Two hardened 2 mm pins carry the gears of a small servo, and each pin end needs a support in the glass-filled polyamide case. The resin bosses are about 5.6 mm across and give about 1.8 mm of length along the pin. At stall the worst end pushes sideways with about 150 N. The pins are slid in by hand, two of the ends blind as the cover closes, and the gears' end faces run against the support. With four per servo, 80,000 are needed a year.

Resin alone would take 150 / (2 x 1.8) = 42 MPa from the pin. A bush 3.6 mm across and 1.8 mm long stands 0.1 mm proud for the gears, and its broken edge and the hole's lead-in take 0.3 mm more, so 1.4 mm of it bears on the resin. That brings the pressure down to 150 / (3.6 x 1.4) = 30 MPa and still leaves about 1 mm of boss round it.

Brass C360 turns quickly from rod in this quantity and gives the steel gear ends a face to run on. The bore is reamed to 2.005 mm, so the pin slides in by hand with almost no play to add to the gear centres. Both mouths are opened by 0.25 mm to catch a pin that enters blind. The outside is knurled to hold in the resin, and its edges are broken by 0.1 mm so that it starts straight when pressed.

The model, in FreeCAD:

```python
"""Pin bush. Knurled outside, to hold in the resin; the knurl is drawn as a plain cylinder, as wide as its crests."""

import FreeCAD as App
import Part
from FreeCAD import Vector

pin_d = 2
pin_slip = 0.005
bush_d = 3.6
bush_l = 1.8
bush_mouth = 0.25
edge_break = 0.1


def bored(d, length, mouth=edge_break):
    """A through bore with both mouths broken."""
    r = d / 2
    bottom = Part.makeCone(r + mouth, r, mouth)
    middle = Part.makeCylinder(r, length - 2 * mouth, Vector(0, 0, mouth))
    top = Part.makeCone(r, r + mouth, mouth, Vector(0, 0, length - mouth))
    return bottom.multiFuse([middle, top])


bush = Part.makeCylinder(bush_d / 2, bush_l)
bush = bush.makeChamfer(edge_break, [e for e in bush.Edges if isinstance(e.Curve, Part.Circle)])
bush = bush.cut(bored(pin_d + pin_slip, bush_l, bush_mouth))

result = bush
Part.show(result)
```
